This cover closes the oil-filled gearbox in a welding robot's aluminium elbow; 400 a year. Datum: the joint's axis (x forward, z up) and the housing's joint face, with depth d outward.

- Housing outline, tangent circles (x, z, radius): (0, 0, 105.7), (−114, −22, 23.7), (−84, −104, 57.7), (−16.4, −93.1, 70.7), (82, −22, 19.7), (98, 86, 19.7).
- 90 mm axle with a 115 mm collar to d 5; bearing 115 × 13 at d 12–25, up to 12 kN radial, 2 kN outward; seal 110 × 8.
- At (−16.4, −93.1): 24.6 mm pinion, which floats out to d 0.5; needle cup 16 × 10 from d 1; thrust pad, 10 mm head, 6 mm stem, seated at d 16.5.
- Feeder bracket at d 24, 13 kg with the feeder; 9 mm holes at (−108, −20), (−110, −52), (−82, −92).
- A 30 mm buffer circles at 140 mm radius, d 42–60. At the travel ends it stands at 24.5° and 60.5°; stop it 5–12° beyond, 3.2 kN.
- The lower arm passes at d 49 within 70 mm radius, d 57 outside. Its gauge notch, 4 mm wide and 2.5 mm deep, runs outward from 59 mm radius and stands at 130° at the joint's zero; the cover needs one to match.

The oil room opens at the joint face, tangent circles again: (0, 0, 90), (−72.4, −93.1, 30), (−16.4, −93.1, 55). Oil must be filled, checked and drained here.

The cover is a bearing housing, an oil lid, a bracket mount and an end stop in one. Sand-cast A356 makes all four in one piece at 400 a year and grows with the elbow when warm.

- **Flange:** 10 mm thick, on the housing's outline, with ten M6 screws and two dowels. Two M6 threads press it off.
- **Hub:** it ends at d 43, 6 mm short of the arm. About 10 mm of metal surrounds the bearing, whose seat is 0.06 mm tight. A shoulder behind the bearing takes the 2 kN.
- **Stop:** one rib, 18 mm wide, at 42.5°, midway between the buffer's two end positions, so it serves both. It reaches d 54, overlaps the buffer by 12 mm and clears the arm by 3. At 3.2 kN its root sees about 60 MPa.
- **Bracket:** three blind M8 threads in a faced pad; about 4 mm of metal keeps the oil in.
- **Oil:** three M12 plugs, for filler, level and drain.

CAD program (build123d, mm):

```python
"""Gear cover of the elbow joint.

The joint's axis is the Y axis. The joint face lies at y = -88 and outward is -Y, so d = -88 - y.
ELBOW_SIDE is the housing's outline at y = 0; draft makes it 2.3 smaller all round at the joint face.
"""

import math
from collections import namedtuple
from functools import cache
from build123d import *

Holes = namedtuple("Holes", "kind way level points d depth")  # tap, tap through, drill, dowel, pin, ream, seat, recess or mouth
Facing = namedtuple("Facing", "way level region height", defaults=(None, 4))  # no region: the whole side
Gear = namedtuple("Gear", "module teeth shift start end taper", defaults=(0,))  # taper: degrees a flank; positive if the teeth thicken toward the end
Ring = namedtuple("Ring", "bore outside width")


def sense(way):
    return 1 if way[0] == "+" else -1


def polar(radius, angle, about=(0, 0)):
    return (about[0] + radius * math.cos(math.radians(angle)), about[1] + radius * math.sin(math.radians(angle)))


def grown(corners, by):
    return [(u, v, r + by) for u, v, r in corners]


def heading(a, b):
    return math.degrees(math.atan2(b[1] - a[1], b[0] - a[0]))


def wraps(corners):
    """For each circle of an outline: the angle at which the outline meets it, and how far it runs round it."""
    normals = [heading(a, b) - math.degrees(math.acos((a[2] - b[2]) / math.dist(a[:2], b[:2]))) for a, b in zip(corners, corners[1:] + corners[:1])]
    return [(normals[k - 1], (n - normals[k - 1]) % 360 - 360 * (corners[k][2] < 0)) for k, n in enumerate(normals)]


def spaced(corners, inset, count, shift=0.0):
    """Places at even steps round an outline, inset from it."""
    corners = grown(corners, -inset)
    path = [polar(c[2], start + sweep * k / 40, c) for c, (start, sweep) in zip(corners, wraps(corners)) for k in range(41)]
    legs = list(zip(path, path[1:] + path[:1]))
    step = sum(math.dist(*leg) for leg in legs) / count
    places, ahead = [], shift * step
    for a, b in legs:
        while ahead < math.dist(a, b) and len(places) < count:
            places.append(tuple(round(2 * c) / 2 for c in polar(ahead, heading(a, b), a)))
            ahead += step
        ahead -= math.dist(a, b)
    return places


def centres(a, b):
    return a.module * (a.teeth + b.teeth) / 2


def slot(way, level, a, b, width, depth):
    return Facing(way, level - sense(way) * depth, [(*a, width / 2), (*b, width / 2)], depth + 1)


def sync_notch(way, level, about, angle, inner, outer):
    """At an axis's zero the notches of its two links stand in line, and a gauge blade drops into both"""
    return slot(way, level, polar(inner, angle, about), polar(outer, angle, about), *SYNC_NOTCH)


CENTRE = (0, 0)
DRAFT = 1.5
LEAD_IN = 0.5
PITCH = {3: 0.5, 4: 0.7, 5: 0.8, 6: 1, 8: 1.25, 10: 1.5, 12: 1.5, 16: 2, 20: 2.5, 24: 3}  # M12 is the fine thread of the oil plugs
CLEAR = {3: 3.4, 4: 4.5, 5: 5.5, 6: 6.6, 8: 9, 10: 11, 12: 13.5, 16: 17.5}
CUP_FIT = 0.035
ALLOY_FIT = 0.06  # of the large outer rings in aluminium, shrunk in at 120 C; they stay tight to 70 C
TAPER, FLOAT = 0.75, 1.5  # of the last pairs' flanks; travel of a pinion shaft to each side
DOWEL_SLIP = 6.05
SYNC_NOTCH = (4, 2.5)
PLUG_SPOT = (20, 1.5)  # the spot face under an oil plug
OUTER_BEARING = Ring(90, 115, 13)
SMALL_NEEDLE_BORE = 12  # shaft diameter, inside the needles
SMALL_NEEDLE_OD = 16  # outside diameter, once pressed in
SMALL_NEEDLE_L = 10  # width
SMALL_NEEDLES = Ring(SMALL_NEEDLE_BORE, SMALL_NEEDLE_OD, SMALL_NEEDLE_L)  # HK1210
OUTER_SEAL = Ring(90, 110, 8)
ELBOW_WHEEL = Gear(1.5, 112, -0.25, 0, 20, -TAPER)
SMALL_PINION = Gear(1.5, 14, 0.25, -2, 22, TAPER)
SHAFT_3 = polar(centres(ELBOW_WHEEL, SMALL_PINION), 260)
SPRING_COLLAR = 115
STOP_RADIUS = 140
ELBOW_SIDE = [(0, 0, 108), (-114, -22, 26), (-84, -104, 60), (*SHAFT_3, 73), (82, -22, 22), (98, 86, 22)]
ELBOW_GEAR_JOINT = -88
COVER_3_BOLTS, COVER_3_DOWELS = spaced(ELBOW_SIDE, 10, 10, 0.2), spaced(ELBOW_SIDE, 10, 2, 0.14)
COVER_3_JACKS = spaced(ELBOW_SIDE, 10, 2, 0.94)
COVER_3_BACK, COVER_3_HUB, STOP_LUG = -98, -131, [(*polar(radius, 42.5), 9) for radius in (STOP_RADIUS, 112)]
BRACKET_SEAT, BRACKET_BOLTS = -112, [(-108, -20), (-110, -52), (-82, -92)]
OIL_PLUGS_3, PLUG_BOSS_3 = [polar(82, 68), polar(82, 160), polar(46, 232, SHAFT_3)], -112  # filler, level and drain
COVER_3_FACES = [Facing("+Y", ELBOW_GEAR_JOINT), Facing("-Y", BRACKET_SEAT, [(*at, 14) for at in BRACKET_BOLTS]), sync_notch("-Y", COVER_3_HUB, CENTRE, 130, 60, 68)]
COVER_3_HOLES = [
    Holes("recess", "+Y", ELBOW_GEAR_JOINT, [CENTRE], SPRING_COLLAR + 3, 11),
    Holes("seat", "+Y", -99, [CENTRE], OUTER_BEARING.outside - ALLOY_FIT, 14),
    Holes("seat", "+Y", -113, [CENTRE], OUTER_SEAL.outside, 13),
    Holes("recess", "+Y", -126, [CENTRE], 94, 6),
    Holes("recess", "+Y", ELBOW_GEAR_JOINT, [SHAFT_3], 28, 1),
    Holes("seat", "+Y", ELBOW_GEAR_JOINT - 1, [SHAFT_3], SMALL_NEEDLES.outside - CUP_FIT, 14 + FLOAT),
    Holes("dowel", "+Y", -103 - FLOAT, [SHAFT_3], 6, 4.5),
    Holes("tap through", "+Y", ELBOW_GEAR_JOINT, COVER_3_JACKS, 6, 10),
    Holes("tap through", "+Y", ELBOW_GEAR_JOINT, OIL_PLUGS_3, 12, 24),
    Holes("recess", "-Y", PLUG_BOSS_3, OIL_PLUGS_3, *PLUG_SPOT),
    Holes("drill", "+Y", ELBOW_GEAR_JOINT, COVER_3_BOLTS, CLEAR[6], 10),
    Holes("ream", "+Y", ELBOW_GEAR_JOINT, COVER_3_DOWELS, DOWEL_SLIP, 10),
    Holes("recess", "-Y", COVER_3_BACK, COVER_3_BOLTS, 12, 1.5),
    Holes("tap", "-Y", BRACKET_SEAT, BRACKET_BOLTS, 8, 16),
]
WAYS = {sign + axis: Vector(*(int(axis == a) for a in "XYZ")) * (1 if sign == "+" else -1) for sign in "+-" for axis in "XYZ"}
CUT = Mode.SUBTRACT


def spot(axis, level, at=CENTRE):
    u, v = at[:2]
    return Vector({"X": (level, u, v), "Y": (u, level, v), "Z": (u, v, level)}[axis[-1]])


def on(way, level, at=CENTRE, turn=0):
    """A place whose z points the given way."""
    return Plane(spot(way, level, at), x_dir=spot(way, 0, polar(1, turn)), z_dir=WAYS[way]).location


def outline(corners):
    with BuildSketch(mode=Mode.PRIVATE) as sketch:
        if len(corners) == 1:
            with Locations(corners[0][:2]):
                Circle(corners[0][2])
        else:
            arcs = [[polar(c[2], start + sweep * f, c) for f in (0, 0.5, 1)] for c, (start, sweep) in zip(corners, wraps(corners))]
            with BuildLine():
                for before, arc, corner in zip(arcs[-1:] + arcs, arcs, corners):
                    Line(before[2], arc[0])
                    if corner[2]:
                        ThreePointArc(*arc)
            make_face()
    return sketch.face()


def prism(axis, corners, start, end, draft=0, edge=0, mode=Mode.ADD):
    """An outline extruded along an axis, with draft, and with its far edge rounded."""
    way = "+-"[end < start] + axis
    floor = on(way, start)
    mirrored = way in ("-X", "+Y", "-Z")
    with BuildPart(mode=Mode.PRIVATE) as part:
        extrude(outline([(u, -v, r) for u, v, r in corners[::-1]] if mirrored else corners), abs(end - start), dir=(0, 0, 1), taper=draft)
        if edge:
            fillet(part.faces().sort_by(Axis.Z)[-1].edges(), edge)
    add(floor * part.part, mode=mode)


def round_body(axis, profile, at=CENTRE, mode=Mode.ADD):
    """A closed profile of (radius, level) revolved about an axis."""
    with BuildPart(mode=Mode.PRIVATE) as part:
        with BuildSketch(Plane.XZ):
            with BuildLine():
                Polyline(*profile, close=True)
            make_face()
        revolve(axis=Axis.Z)
    add(on("+" + axis, 0, at) * part.part, mode=mode)


def hole_profile(holes):
    """Half a hole's section, as (radius, depth), down to its drill point."""
    r, depth, point = holes.d / 2, holes.depth, math.tan(math.radians(20))
    if holes.kind == "tap":
        core, floor = r - PITCH[holes.d] / 2, depth + 2 * PITCH[holes.d]
        return [(0, 0), (r, 0), (r, depth), (core, depth), (core, floor), (0, floor + core * point)]
    if holes.kind == "dowel":
        return [(0, 0), (r, 0), (r, depth - 0.2), (r - 0.1, depth), (r - 0.1, depth + 1), (0, depth + 1 + (r - 0.1) * point)]
    if holes.kind == "pin":
        return [(0, 0), (r, 0), (r, depth), (0, depth + r * point)]
    if holes.kind == "mouth":
        return [(0, 0), (r + depth, 0), (r - 1, depth + 1), (0, depth + 1)]
    if holes.kind == "seat":
        return [(0, 0), (r + LEAD_IN, 0), (r, LEAD_IN), (r, depth), (0, depth)]
    return [(0, 0), (r, 0), (r, depth), (0, depth)]


def machine(faces=(), holes=()):
    """Faces, bores and holes of the piece that is being built."""
    for face in faces:
        if face.region:
            prism(face.way[1], face.region, face.level, face.level + sense(face.way) * face.height, mode=CUT)
        else:
            split(bisect_by=Plane(on(face.way, face.level)), keep=Keep.BOTTOM)
    for row in holes:
        with BuildPart(mode=Mode.PRIVATE) as tool:
            round_body("Z", [(r, -depth) for r, depth in hole_profile(row)])
        add([on(row.way, row.level, at, 17) * tool.part for at in row.points], mode=CUT)


def blend(body, way, level, radius):
    """Fillets round all that stands on the flat face at that level."""
    face = body.faces().filter_by(Plane(on(way, 0))).filter_by(lambda f: abs(f.center().dot(WAYS["+" + way[1]]) - level) < 0.01).sort_by(SortBy.AREA)[-1]
    fillet([edge for wire in face.inner_wires() for edge in wire.edges()], radius)


@cache
def cover_3_body():
    joint = ELBOW_GEAR_JOINT
    with BuildPart() as body:
        prism("Y", grown(ELBOW_SIDE, -2.5), joint + 2, COVER_3_BACK, DRAFT, 2)
        prism("Y", [(*CENTRE, 88)], joint, -108, 15, 8)
        blend(body, "-Y", COVER_3_BACK, 3)
        prism("Y", [(*CENTRE, 68)], joint, COVER_3_HUB, DRAFT, 4)
        blend(body, "-Y", -108, 3)
        prism("Y", [(*SHAFT_3, 18)], joint, -116, DRAFT, 4)
        for at in OIL_PLUGS_3:
            prism("Y", [(*at, 13)], joint, PLUG_BOSS_3, DRAFT, 1)
        prism("Y", [(*at, 11) for at in BRACKET_BOLTS], joint, BRACKET_SEAT - 2, DRAFT)
        prism("Y", STOP_LUG, joint, -142, DRAFT, 2)
    return body.part


with BuildPart() as cover:
    add(cover_3_body())
    machine(COVER_3_FACES, COVER_3_HOLES)

result = cover.part
```
